The body of a robot joint actuator, 96 across and 32.5 long (mm; depths from the front face, angles from a mounting screw), 1,000 a year. It passes 214.3 N·m to the robot through eight M4 screws on an 85 circle in front, where it takes a 52 spigot 4.9 deep, eight M2.5 (0°) and four 3 mm dowels (22.5°, 1.5 kN each) on a 57 circle, and a 50 bearing at 5.4-11.4 before a 0.8 spring. From the rear come a 51.54 ring gear at 16.4-22.2 with three 2 mm edge keys (0°), a lid (52 register, at 24, six M2 on 56 at 30°), a hot stator of 60 bore at 10-25, an 87.6 rotor, a 13.2 lead duct (168.75°), and a plate with eight M2 on 91 (22.5°), a 6 boss on 84 (180°) and 14 x 3 lugs at the other 45° steps.

So many concentric seats call for turning, and 1,000 a year doesn't pay for a casting tool. I turn it from 6061-T6, mill it and anodise it; the aluminium also carries the stator's heat away. The stator is bonded on a central boss of 59.9 mm, which leaves a line for the adhesive.

The rotor must pass the rear rim, so that is bored to 87.8 mm, 0.1 mm clear a side. Only this 5 mm rim is thick enough for the M2 threads. In front of it the wall is undercut to 1.2 mm to save weight. The front wall is 5 mm thick, with eight recesses 3.8 mm deep between 7 mm spokes, and each spoke holds an M4 thread.

The four dowels have to share their load, so their 2.98 mm seats are reamed last, through the ring gear that will sit there. Each ends in a step that stops its dowel. The rim has seven pockets for the plate's lugs and a plain 6.8 mm relief for the lone boss, so the plate fits one way only.

The part in CadQuery (millimetres):

```python
"""Motor housing."""

import cadquery as cq
from math import asin, cos, degrees, radians, sin, tan

LEAD_IN = 0.3
EDGE = 0.2
SMALL_PRESS = 0.02
PRINT_PLAY = 0.2  # across a printed piece
M2, M2_5, M3, M4, M5 = 2, 2.5, 3, 4, 5
PITCH = {M2: 0.4, M2_5: 0.45, M3: 0.5, M4: 0.7, M5: 0.8}
TAP_MOUTH = 0.3  # countersink over the thread's diameter
REAM_STOCK, REAM_SHORT = 0.2, 0.5  # a blind reamed hole ends in a step, which stops its dowel
OUTPUT_BEARING = (40, 50, 6, 43)  # 6708
CARRIER_BEARING = (15, 21, 4, 17)  # 6702
OUTPUT_NEEDLES, FIRST_NEEDLES = (7, 10, 8), (4, 7, 7)  # two cages in an output planet, one in a first planet
WASHER_THICK = 0.5
INNER_SHIM = (40.1, 42, 0.2)
OUTPUT_SPRING = (46, 49.8, 0.8)  # as fitted, where it presses with about 80 N
OUTPUT_WIDTH, FIRST_WIDTH = 2 * OUTPUT_NEEDLES[2], FIRST_NEEDLES[2]
END_PLAY = 0.1  # each side of a planet
PLANET_LIFT = WASHER_THICK + END_PLAY
DOWEL_PROUD = 3
FLANGE_PROUD = 1
FLANGE_HEAD = 2.5
FLANGE_LENGTH = FLANGE_HEAD + INNER_SHIM[2] + OUTPUT_BEARING[2]
CAP_LENGTH = 6.5
SHOULDER_D = 47.5
CAP_SCREWS, CAP_CIRCLE = 8, 57
CAP_THREAD_DEPTH = 7.6
BAND_LENGTH = 13.5
SPIGOT_D = 52  # of the cap in the ring gear, and of the ring gear in the housing
RING_DOWELS, RING_DOWEL_D, RING_DOWEL_LENGTH = 4, 3, 10
RING_DOWEL_ANGLE = 180 / CAP_SCREWS
RING_DOWEL_SEAT = RING_DOWEL_D - SMALL_PRESS
BODY_D, HOUSING_LENGTH, BODY_CHAMFER = 96, 32.5, 1
FRONT_WALL, SIDE_WALL = 5, 1.2
HOLLOW_D = BODY_D - 2 * SIDE_WALL
RIM_BORE, RIM_LENGTH = 87.8, 5  # the wall is full only under the rear screws
MOUNTS = 8
FRONT_CIRCLE = 85
RECESS_INNER, RECESS_OUTER, SPOKE = 65, 89, 7
RECESS_DEPTH, RECESS_CORNER = 3.8, 2.5
BOSS_TOP, STATOR_SHOULDER, STATOR_SHOULDER_D = 24, 10, 62
STATOR_PLAY = 0.1  # leaves a bond line after the first ring gear has swelled the boss
FIRST_RING_D = 51.5
FIRST_RING_LENGTH = 5.8
RING_KEYS = 3
RING_KEY_D = 2
RING_KEY_ROOT = 2.5  # in the seat's floor
LID_REGISTER = 52
LID_SCREWS = 6
LID_CIRCLE = 56
LID_THREAD_DEPTH = 4.3
LID_SCREW_ANGLE = 180 / LID_SCREWS
RUNNING_GAP = 0.5  # between a turning face and its neighbour
PLATE_SCREWS = 8
PLATE_CIRCLE = 91
PLATE_SCREW_ANGLE = 180 / PLATE_SCREWS
NOTCH_CHAMFER = 0.4
REAR_CIRCLE = 84
DOG_ANGLES = (0, 45, 90, 135, 225, 270, 315)  # none beside the leads, so that the plate fits one way only
DOG_WIDTH = 14
DOG_HEIGHT = 3
DOG_CORNER = 1.6
LONE_BOSS_ANGLE, LONE_BOSS_ROOM = 180, 6.8  # the boss without a dog has a relief in the housing's rim and in the duct
OUTPUT_POSTS = OUTPUT_WIDTH + 2 * PLANET_LIFT
FIRST_POSTS = FIRST_WIDTH + 2 * PLANET_LIFT
CAGE_COLLAR = 0.5
OUTPUT_CAGE_LENGTH = OUTPUT_POSTS + CAGE_COLLAR + OUTPUT_BEARING[2]
FIRST_PIN_LENGTH = 14
FIRST_CAGE_PLATE = 2.5
FIRST_CAGE_LENGTH = FIRST_POSTS + FIRST_CAGE_PLATE
CARRIER_DISC = FIRST_PIN_LENGTH - FIRST_CAGE_LENGTH
CARRIER_LENGTH = CARRIER_BEARING[2] + RUNNING_GAP + CARRIER_DISC
STATOR_D = 81
STATOR_BORE = 60
LEAD_ANGLE = 180 - PLATE_SCREW_ANGLE / 2  # between a rear screw and a mounting hole
DUCT_WIDTH = 13.2
FLANGE_Z = DOWEL_PROUD
CAP_Z = FLANGE_Z + FLANGE_PROUD
BAND_Z = CAP_Z + CAP_LENGTH
HOUSING_Z = BAND_Z + BAND_LENGTH
OUTPUT_CAGE_Z = FLANGE_Z + FLANGE_LENGTH
OUTPUT_CAGE_TOP = OUTPUT_CAGE_Z + OUTPUT_CAGE_LENGTH
REAR_BEARING_Z = OUTPUT_CAGE_TOP - OUTPUT_BEARING[2]
CARRIER_Z = OUTPUT_CAGE_TOP - CARRIER_BEARING[2]
FIRST_CAGE_Z = CARRIER_Z + CARRIER_LENGTH
FIRST_RING_Z = FIRST_CAGE_Z + (FIRST_POSTS - FIRST_RING_LENGTH) / 2
RING_LENGTH = REAR_BEARING_Z - RUNNING_GAP - BAND_Z
REGISTER_DEPTH = RING_LENGTH - BAND_LENGTH + EDGE
BEARING_FLOOR = OUTPUT_CAGE_TOP + OUTPUT_SPRING[2] - HOUSING_Z
RING_FLOOR = FIRST_RING_Z - HOUSING_Z
RING_TOP = RING_FLOOR + FIRST_RING_LENGTH
HOUSING_OUTSIDE = [(BODY_D, 0, BODY_CHAMFER), (BODY_D, HOUSING_LENGTH, EDGE)]
HOUSING_INSIDE = [
    (SPIGOT_D, 0, LEAD_IN), (SPIGOT_D, REGISTER_DEPTH), (OUTPUT_BEARING[1], REGISTER_DEPTH, LEAD_IN),
    (OUTPUT_BEARING[1], BEARING_FLOOR), (SHOULDER_D, BEARING_FLOOR), (SHOULDER_D, RING_FLOOR), (FIRST_RING_D, RING_FLOOR),
    (FIRST_RING_D, RING_TOP), (LID_REGISTER, RING_TOP), (LID_REGISTER, BOSS_TOP, LEAD_IN), (RIM_BORE, BOSS_TOP), (RIM_BORE, HOUSING_LENGTH, EDGE)]


def polar(radius, angle):
    return radius * cos(radians(angle)), radius * sin(radians(angle))


def half_section(outside, inside):
    """The face between two turned outlines, with their chamfers, to be revolved about Z."""
    corners = outside + inside[::-1]
    points = []
    for i, (d, z, *size) in enumerate(corners):
        corner = cq.Vector(d / 2, z)
        if size:
            for near_d, near_z, *_ in (corners[i - 1], corners[(i + 1) % len(corners)]):
                points.append(corner + (cq.Vector(near_d / 2, near_z) - corner).normalized() * size[0])
        else:
            points.append(corner)
    return cq.Workplane("XZ").polyline(points).close()


def sector_window(inner_d, outer_d, count, spoke, corner, depth):
    """The first of the rounded windows between straight spokes; a spoke lies on +X."""
    pitch = 360 / count
    inner_angle, outer_angle = degrees(asin(spoke / inner_d)), degrees(asin(spoke / outer_d))
    return (
        cq.Workplane()
        .moveTo(*polar(inner_d / 2, inner_angle))
        .lineTo(*polar(outer_d / 2, outer_angle))
        .threePointArc(polar(outer_d / 2, pitch / 2), polar(outer_d / 2, pitch - outer_angle))
        .lineTo(*polar(inner_d / 2, pitch - inner_angle))
        .threePointArc(polar(inner_d / 2, pitch / 2), polar(inner_d / 2, inner_angle))
        .close()
        .extrude(depth)
        .edges("|Z")
        .fillet(corner)
        .val()
    )


def blind_thread(d, depth):
    """A tapped hole under z = 0: countersink, thread and two pitches of core hole."""
    core = d - PITCH[d]
    wall = [(core, -depth - 2 * PITCH[d]), (core, -depth), (d, -depth), (d, -TAP_MOUTH / 2), (d + TAP_MOUTH, 0)]
    return half_section(wall, [(0, wall[0][1] - core / 2 * tan(radians(20))), (0, 0)]).revolve().val()


def dowel_hole(d, depth, mouth):
    """A blind reamed hole under z = 0, down to the step of its drilled end."""
    core = round(d) - REAM_STOCK
    wall = [(core, -depth - REAM_SHORT), (core, -depth), (d, -depth), (d, (d - mouth) / 2), (mouth, 0)]
    return half_section(wall, [(0, wall[0][1] - core / 2 * tan(radians(20))), (0, 0)]).revolve().val()


def rim_pocket(width, more=0, inner_d=STATOR_D):
    """A pocket in the housing's rim on +X, as deep as the wall below it, grown by more on every side."""
    radius, side, corner = HOLLOW_D / 2 + more, width / 2 + more, DOG_CORNER + more
    angle = degrees(asin((side - corner) / (radius - corner)))  # where the rounded corner meets the wall
    corner_x = polar(radius - corner, angle)[0]
    return (
        cq.Workplane()
        .moveTo(inner_d / 2, -side)
        .lineTo(corner_x, -side)
        .tangentArcPoint(polar(radius, -angle), relative=False)
        .threePointArc(polar(radius, -angle / 2), (radius, 0))
        .threePointArc(polar(radius, angle / 2), polar(radius, angle))
        .tangentArcPoint((corner_x, side), relative=False)
        .lineTo(inner_d / 2, side)
        .close()
    )


def dog_seat():
    """What one of the rear plate's dogs takes from under the rim's face at z = 0, with its lead-in."""
    seat, mouth = rim_pocket(DOG_WIDTH).val(), rim_pocket(DOG_WIDTH, LEAD_IN).val()
    floor, top = cq.Location((0, 0, -DOG_HEIGHT - LEAD_IN)), cq.Location((0, 0, -LEAD_IN))
    return cq.Solid.makeLoft([seat.moved(floor), seat.moved(top), mouth], True)


recess = sector_window(RECESS_INNER, RECESS_OUTER, MOUNTS, SPOKE, RECESS_CORNER, RECESS_DEPTH)
cap_thread, lid_thread = blind_thread(M2_5, CAP_THREAD_DEPTH), blind_thread(M2, LID_THREAD_DEPTH)
ring_dowel = dowel_hole(RING_DOWEL_SEAT, RING_DOWEL_LENGTH / 2, RING_DOWEL_D + 2 * EDGE)
key_seat = dowel_hole(RING_KEY_D, BOSS_TOP - RING_FLOOR + RING_KEY_ROOT, RING_KEY_D + 2 * EDGE)
dog, notch = dog_seat(), rim_pocket(DUCT_WIDTH + PRINT_PLAY).extrude(RIM_LENGTH)
under_rim = HOUSING_LENGTH - RIM_LENGTH

front = cq.Workplane(cq.Plane((0, 0, 0), (1, 0, 0), (0, 0, -1)))
rim = cq.Workplane("XY", origin=(0, 0, HOUSING_LENGTH))
boss_face = cq.Workplane("XY", origin=(0, 0, BOSS_TOP))

housing = half_section(HOUSING_OUTSIDE, HOUSING_INSIDE).revolve()
# the motor's room, between the stator boss and the undercut wall
wall = [(HOLLOW_D, FRONT_WALL), (HOLLOW_D, under_rim)]
boss = [(STATOR_SHOULDER_D, FRONT_WALL), (STATOR_SHOULDER_D, STATOR_SHOULDER), (STATOR_BORE - STATOR_PLAY, STATOR_SHOULDER),
        (STATOR_BORE - STATOR_PLAY, BOSS_TOP, LEAD_IN), (LID_CIRCLE, BOSS_TOP), (LID_CIRCLE, under_rim)]
housing = housing.cut(half_section(wall, boss).revolve())
# recesses and mounting threads of the front face
housing = (
    housing.copyWorkplane(cq.Workplane("XY"))
    .polarArray(0, 0, 360, MOUNTS)
    .cutEach(lambda loc: recess.moved(loc), True)
)
housing = (
    housing.faces("<Z")
    .edges()
    .filter(lambda e: e.Center().Length > 1)  # not the round edges about the axis
    .chamfer(NOTCH_CHAMFER)
)
housing = (
    housing.copyWorkplane(front)
    .polarArray(FRONT_CIRCLE / 2, 0, 360, MOUNTS)
    .cskHole(M4, M4 + TAP_MOUTH, 90, FRONT_WALL)
)
# threads of the cap screws
housing = (
    housing.copyWorkplane(front)
    .polarArray(CAP_CIRCLE / 2, 0, 360, CAP_SCREWS)
    .cutEach(lambda loc: cap_thread.moved(loc), True)
)
# dowels of the output ring gear
housing = (
    housing.copyWorkplane(front)
    .polarArray(CAP_CIRCLE / 2, -RING_DOWEL_ANGLE, 360, RING_DOWELS)
    .cutEach(lambda loc: ring_dowel.moved(loc), True)
)
# threads of the rear plate's screws
housing = (
    housing.copyWorkplane(rim)
    .polarArray(PLATE_CIRCLE / 2, PLATE_SCREW_ANGLE, 360, PLATE_SCREWS)
    .hole(M2, RIM_LENGTH)
)
# seats of the rear plate's dogs
housing = (
    housing.copyWorkplane(rim)
    .pushPoints([cq.Location((0, 0, 0), (0, 0, 1), angle) for angle in DOG_ANGLES])
    .cutEach(lambda loc: dog.moved(loc), True)
)
# room for the rear plate's lone boss
housing = (
    housing.copyWorkplane(rim)
    .pushPoints([polar(REAR_CIRCLE / 2, LONE_BOSS_ANGLE)])
    .hole(LONE_BOSS_ROOM, DOG_HEIGHT + LEAD_IN)
)
# in the boss: seats of the first ring gear's keys, threads of the gear lid
housing = (
    housing.copyWorkplane(boss_face)
    .polarArray(FIRST_RING_D / 2, 0, 360, RING_KEYS)
    .cutEach(lambda loc: key_seat.moved(loc), True)
)
housing = (
    housing.copyWorkplane(boss_face)
    .polarArray(LID_CIRCLE / 2, LID_SCREW_ANGLE, 360, LID_SCREWS)
    .cutEach(lambda loc: lid_thread.moved(loc), True)
)
# the lead duct passes the rim
housing = housing.cut(notch.rotate((0, 0, 0), (0, 0, 1), LEAD_ANGLE).translate((0, 0, under_rim)))

result = housing
```
